Insulates eight coils at a stepper motor's rear, guides their links and carries the connector board. Heights run rearward from the stack's rear face; x runs from the axis through one pole.

- Stator: poles 4 mm wide; slots between octagons 27.3 mm (flats facing slots) and 38.2 mm (flats facing poles), 1.2 mm corners, 1.4 mm mouths; 11.7 mm of depth available.
- Coils: 25 turns of two 0.44 mm wires a pole, ends 3.6 mm thick.
- Six links of the same wire pair each cross one pole. They must clear the 25.1 mm bore and a 0.8 mm winding nozzle.
- Board: 0.8 mm thick, underside at 5.3, inner edge at x = 16.2, 14.6 mm wide; 1.4 mm holes at x = 19.2, y = ±3.
- Connector: back wall at x = 20.5; plugging pushes it inward.
- Cap: pocket 39.2 mm across flats, 6.5 deep, around a hub 25.7 mm wide at the stack with 3° of draft. On the board's side the pocket's wall is open over a width of 16 mm, and from x = 14 to 23 the pocket is 7.3 deep over a width of 13.4 mm.
- 12 V, 80 °C, flame-retardant; 300,000 a year.

The links decide what this part needs beyond liners and saddles. Pulled taut, a link would cut across slots that are still to be wound. So a post stands in each of the eight corners, about 1.6 × 0.8 mm at the stack face and 5.3 mm high, and holds the wire against the rim. Each post continues as a rib down the back of the slot, so a two-plate tool opens without an undercut.

Two of the posts also support the board's inner corners. Two pillars at y = ±3 carry its middle, and their outer faces stand 0.1 mm behind the connector's back wall to take the plug's push. Pegs of 1.2 mm pass through the board and are heat-staked to 2 mm heads.

The material is PA6 V0. Liners are 0.7 mm thick, to leave room for copper, and 11.5 mm long with 0.5° of draft. The saddles have 0.8 mm edges for the wire.

The model, in CadQuery:

```python
"""Rear insulator. Before staking, the stock of each peg's head stands on the peg."""

import math

import cadquery as cq

POLES = 8
YOKE_R, SHOE_R, POLE_W, SLOT_MOUTH, SLOT_R = 19.1, 13.65, 4, 1.4, 1.2  # slots between two octagons
POLE_PITCH = 360 / POLES
MOULD_DRAFT = 0.5
WALL, LINER_L = 0.7, 11.5  # slot liners of even wall, the thinnest that the mould fills; they wedge in at their roots
SADDLE_T, SADDLE_R = 0.9, 0.8  # the wire turns over each pole's end on a rounded saddle
FLANGE_R, FLANGE_T, FLANGE_W, FLANGE_H = 13.4, 0.85, 8.6, 5.1
RIM_T, RIM_H = 0.8, 4.5
NEEDLE_LANE = 1  # stays free between neighbouring coils for a flat winding nozzle of 0.8
POST_R, POST_L, RIB_L = 17.7, 1.8, 2.3  # wire posts in the rear rim's corners, each on a rib at the back of the needle's lane
RIM_R, SADDLE_W = YOKE_R - WALL, POLE_W + 2 * WALL
SOCKET_H = 5.3
PEG_D, PEG_X, PEG_SPAN, PEG_HEAD_D, PEG_HEAD_H = 1.2, 19.2, 6, 2, 0.4
PILLAR_X, PILLAR_L, PILLAR_W = 18.5, 1.9, 1.8
BOARD_T = 0.8


def pair(x, span):
    return [(x, span / 2), (x, -span / 2)]


def around(part, radius=0, start=0):
    """One copy of the part per pole."""
    return cq.Workplane("XY").polarArray(radius, start, 360, POLES).eachpoint(part.val())


def inset(height, draft=MOULD_DRAFT):
    """How far a drafted wall leans in over this height."""
    return abs(height) * math.tan(math.radians(draft))


def octagon(lining):
    """The yoke's rounded octagon inside a lining of this thickness, with a flat across each pole."""
    corner = (YOKE_R - lining) / math.cos(math.pi / POLES)
    return cq.Sketch().regularPolygon(corner, POLES, POLE_PITCH / 2).vertices().fillet(SLOT_R - lining)


def slot(lining):
    """A winding slot along +x without its mouth, inside a lining of this thickness."""
    a = math.radians(POLE_PITCH / 2)
    outer, inner, side = YOKE_R - lining, SHOE_R + lining, POLE_W / 2 + lining
    root_x = outer * math.cos(a) + side * math.sin(a)
    root_y = outer * math.sin(a) - side * math.cos(a)
    shoe_y = inner * math.tan(a) - side / math.cos(a)
    points = [
        (inner, -shoe_y),
        (root_x, -root_y),
        (outer / math.cos(a), 0),
        (root_x, root_y),
        (inner, shoe_y),
        (inner, -shoe_y),
    ]
    return cq.Sketch().polygon(points).vertices().fillet(SLOT_R - lining)


def mouth(lining):
    """The slot's mouth, inside a lining of this thickness."""
    return cq.Sketch().push([(SHOE_R, 0)]).rect(POLE_W - 2 * lining, SLOT_MOUTH - 2 * lining)


def drafted(section, lining, height, draft=MOULD_DRAFT):
    """The section inside a lining, from z = 0 to this height, narrowing by the draft."""
    end = section(lining + inset(height, draft)).moved(cq.Location(cq.Vector(0, 0, height)))
    return cq.Workplane("XY").placeSketch(section(lining), end).loft(ruled=True)


def saddle():
    """The coil's seat on one pole's end, from tip flange to rim."""
    return (
        cq.Workplane("YZ", origin=(FLANGE_R + FLANGE_T / 3, 0, 0))
        .center(0, SADDLE_T / 2)
        .rect(SADDLE_W, SADDLE_T)
        .extrude(RIM_R - FLANGE_R)
        .edges("|X and >Z")
        .fillet(SADDLE_R)
    )


def tip_flange():
    lean, outer_r = inset(FLANGE_H), FLANGE_R + FLANGE_T
    return (
        cq.Workplane("XY")
        .center(FLANGE_R, 0)
        .rect(3 * FLANGE_T, FLANGE_W)
        .extrude(FLANGE_H, taper=MOULD_DRAFT)
        .intersect(cq.Workplane(obj=cq.Solid.makeCone(outer_r, outer_r - lean, FLANGE_H)))
        .cut(cq.Workplane(obj=cq.Solid.makeCone(FLANGE_R, FLANGE_R + lean, FLANGE_H)))
    )


def slot_liner():
    return (
        drafted(slot, 0, -LINER_L)
        .cut(drafted(slot, WALL, -LINER_L))
        .cut(drafted(mouth, 0, -LINER_L))
    )


def make_front_insulator():
    rim = drafted(octagon, WALL - RIM_T, RIM_H).cut(drafted(octagon, WALL, RIM_H, -MOULD_DRAFT))
    return (
        rim.union(around(tip_flange()))
        .union(around(saddle()))
        # slot liners, which end just short of the stack's middle
        .union(around(slot_liner(), start=POLE_PITCH / 2))
    )


def wire_post():
    """Keeps the links against the rim, out of the nozzle's way. Its rib runs down the liner, so that the mould has no undercut."""
    post_h = LINER_L + SOCKET_H
    lean = inset(post_h)
    post = (
        cq.Workplane("XY", origin=(0, 0, -LINER_L))
        .slot2D(POST_L, NEEDLE_LANE)
        .workplane(offset=post_h)
        .slot2D(POST_L - 2 * lean, NEEDLE_LANE - 2 * lean)
        .loft(ruled=True)
    )
    rib = (
        cq.Workplane("XY", origin=(RIB_L / 2, 0, -LINER_L))
        .rect(RIB_L, NEEDLE_LANE)
        .extrude(LINER_L + SADDLE_T, taper=MOULD_DRAFT)
    )
    return post.union(rib)


staked = True

head_d = PEG_HEAD_D if staked else PEG_D

# two of the posts also carry the board's inner corners
insulator = make_front_insulator().union(around(wire_post(), POST_R, POLE_PITCH / 2))

# pillars that carry the board and back the socket against the plug's push
pillars = (
    cq.Workplane("XY")
    .pushPoints(pair(PILLAR_X + PILLAR_L / 2, PEG_SPAN))
    .rect(PILLAR_L, PILLAR_W)
    .extrude(SOCKET_H, taper=MOULD_DRAFT)
)
pegs = (
    cq.Workplane("XY", origin=(0, 0, SOCKET_H))
    .pushPoints(pair(PEG_X, PEG_SPAN))
    .circle(PEG_D / 2)
    .extrude(BOARD_T)
)
heads = (
    cq.Workplane("XY", origin=(0, 0, SOCKET_H + BOARD_T))
    .pushPoints(pair(PEG_X, PEG_SPAN))
    .circle(head_d / 2)
    .extrude(PEG_HEAD_H * (PEG_HEAD_D / head_d) ** 2)
)

result = insulator.union(pillars).union(pegs).union(heads)
```
